Under the boom of a seabed cutter a slurry pipe, 219 mm in diameter, hangs from plates 38 thick. Each plate is hollowed to fit the pipe's upper half, and its lower faces end 3 mm above the pipe's centre line. In them are M16 threads, 152 to either side of the centre and 30 deep or more. We need the lower half of this clamp: the crew undoes two M16 × 60 bolts from below and lowers the worn pipe. With slurry the pipe weighs about 400 kg on three clamps, and lifting can double that. A fourth piece is welded under the pipe as a shoe against rock, so make four a year.

Since the same piece also has to serve as a rock shoe, I make it stout: 51 mm S355 plate, flame-cut to a cradle with a half-round seat of 219. There is 35 mm of steel under the pipe and 22 beside it, and the lower corners are rounded to 100 so that it slides over rock.

Its ears stop 3 below the pipe's centre line. With the hanger's 3 that leaves a gap of 6, so the bolts squeeze the pipe before the faces meet. The ears are 30 thick, and a 60 bolt still gets 24 mm of thread, 1.5 diameters.

Bolt tension loads an ear more than the pipe's weight does. About 70 kN, 20 mm out from the cradle's side, on a modulus of 51 × 30² / 6 = 7,600 mm³ gives some 190 MPa. The 17.5 holes are drilled through the plate's edge, in the middle of its thickness.

The model, in CadQuery:

```python
"""Slurry pipe band."""

import cadquery as cq

T50 = 50.8
CLEAR = {3: 3.4, 8: 9, 10: 11, 12: 13.5, 16: 17.5, 20: 22, 24: 25}  # holes for bolts
PIPE_D = 219
BAND_BOLT_Y = 152
BAND_EAR = 33
BAND_GAP = 3

# Clamps the pipe under a hanger, so that it can be lowered out of the boom when worn.
ear, half = BAND_BOLT_Y + 23, PIPE_D / 2 + 22
band = (
    cq.Workplane("XY")
    .polyline([
        (-ear, -BAND_GAP), (-ear, -BAND_EAR), (-half, -BAND_EAR), (-half, -145),
        (half, -145), (half, -BAND_EAR), (ear, -BAND_EAR), (ear, -BAND_GAP),
    ])
    .close()
    .extrude(T50)
    .edges("|Z").edges("<Y").fillet(100)
)
pipe = cq.Workplane("XY").circle(PIPE_D / 2).extrude(T50)
bolts = (
    cq.Workplane("XZ", origin=(0, 0, T50 / 2))
    .pushPoints([(way * BAND_BOLT_Y, 0) for way in (-1, 1)])
    .circle(CLEAR[16] / 2)
    .extrude(BAND_EAR)
)

result = band.cut(pipe).cut(bolts)
```
